Please design the holder for a hoist's final limit switch. Each hoist has two, facing opposite ways, so 1,200 a year.

Heights count from an as-cast ledge, 4 mm deep, on the housing wall; lengths count from the switch's middle. The microswitch has two M2 holes at ±4.75, 38.4 up, and sits on 3 mm spacers. Its roller's axis is at 7.2, 26.4 up. A cam lifts the roller with a few newtons, and its height must be right within 0.4 mm. An M4 screw comes through a slot in the wall at -15, 6 up. The slot gives 1.5 mm each way along, and some play in height.

A moving guide passes 7.5 mm from the wall, below 24 up. One millimetre along is 84 mm of hook height, so the fitter must be able to hold and shift the bracket while tightening.

The ledge is rough and the roller's height matters, so the bracket doesn't sit flat. Only a 4 mm toe stands on the ledge, 27 mm from the switch's middle; the rest of the foot is relieved by 2 mm. The M4 screw is at the other end, and its play in the slot tilts the bracket about the toe. The roller lies roughly midway, so an error in the ledge reaches it only by half.

The part is flat S235, 4.76 mm thick, laser cut, then drilled and tapped. That thickness gives the M4 nearly seven turns of thread, takes the switch's M2 screws, and still clears the guide.

A tab sticks out 5 mm beyond the toe, from 14 to 20 mm up, to hold the bracket by while it is set. With no bends and with through threads, the same piece turned over serves the other switch.

The part in FreeCAD (millimetres):

```python
"""Limit bracket. Its toe stands on the ledge, and the switch's roller lies between toe and screw. It is held by the tab while it is set; turned over, it serves the other switch."""

import math
import FreeCAD as App
import Part
from FreeCAD import Vector

SWITCH_PITCH = 9.5
SWITCH_HX = -8.6
SWITCH_HY = 7.6
SWITCH_REACH = 16
SWITCH_LIFT = 12.5
SWITCH_ROLLER = 4.8
SWITCH_RISE = 3.4
SWITCH_PRESS = 9


def roller_at(pressed):
    """The middle of a microswitch's roller, from between its holes, with the lever pressed by so many degrees."""
    turn = App.Rotation(Vector(0, 0, 1), SWITCH_LIFT - pressed)
    return Vector(SWITCH_HX, SWITCH_HY, 0) + turn.multVec(Vector(SWITCH_REACH, SWITCH_RISE, 0))


GUIDE_TOP = 20
CAM_H = 4
LIMIT_T = 4.76
LIMIT_SPAN = (-21, 9)
LIMIT_H = 44
LIMIT_SCREW = (-15, 6)
LIMIT_TOE, LIMIT_TOE_W, LIMIT_RELIEF, LIMIT_TAB, LIMIT_TAB_Z = 29, 4, 2, 34, (14, 20)  # only the toe stands on the cast ledge, so the screw's play in its slot sets the switch's height
LIMIT_Z = GUIDE_TOP + CAM_H + roller_at(SWITCH_PRESS).y + SWITCH_ROLLER / 2


def rounded(points):
    """A flat outline of (u, v, r); the third number rounds that corner."""
    corners = []
    for i, (u, v, r) in enumerate(points):
        corner = Vector(u, v, 0)
        back = (Vector(*points[i - 1][:2], 0) - corner).normalize()
        ahead = (Vector(*points[(i + 1) % len(points)][:2], 0) - corner).normalize()
        half = back.getAngle(ahead) / 2
        start = corner + back * (r / math.tan(half))
        middle = corner + (back + ahead).normalize() * (r / math.sin(half) - r)
        end = corner + ahead * (r / math.tan(half))
        corners.append((start, middle, end))
    edges = []
    for i, (start, middle, end) in enumerate(corners):
        edges.append(Part.LineSegment(corners[i - 1][2], start).toShape())
        edges.append(Part.Arc(start, middle, end).toShape())
    return Part.Face(Part.Wire(edges))


SWITCH_SCREWS = [(side * SWITCH_PITCH / 2, 0) for side in (-1, 1)]
LIMIT_HOLES = [(x, LIMIT_Z) for x, _ in SWITCH_SCREWS]
LIMIT_OUTLINE = [(LIMIT_SPAN[0], LIMIT_RELIEF, 1), (LIMIT_TOE - LIMIT_TOE_W - LIMIT_RELIEF, LIMIT_RELIEF, 1), (LIMIT_TOE - LIMIT_TOE_W, 0, 1), (LIMIT_TOE, 0, 1), (LIMIT_TOE, LIMIT_TAB_Z[0], 0.5),
                 (LIMIT_TAB, LIMIT_TAB_Z[0], 0.5), (LIMIT_TAB, LIMIT_TAB_Z[1], 0.5), (LIMIT_SPAN[1], LIMIT_TAB_Z[1], 3), (LIMIT_SPAN[1], LIMIT_H, 3), (LIMIT_SPAN[0], LIMIT_H, 3)]

bracket = rounded(LIMIT_OUTLINE).translated(Vector(0, 0, -LIMIT_T / 2)).extrude(Vector(0, 0, LIMIT_T))
for d, places in ((2, LIMIT_HOLES), (4, [LIMIT_SCREW])):
    for x, y in places:
        bracket = bracket.cut(Part.makeCylinder(d / 2, 2 * LIMIT_T, Vector(x, y, -LIMIT_T)))

result = bracket
Part.show(result)
```
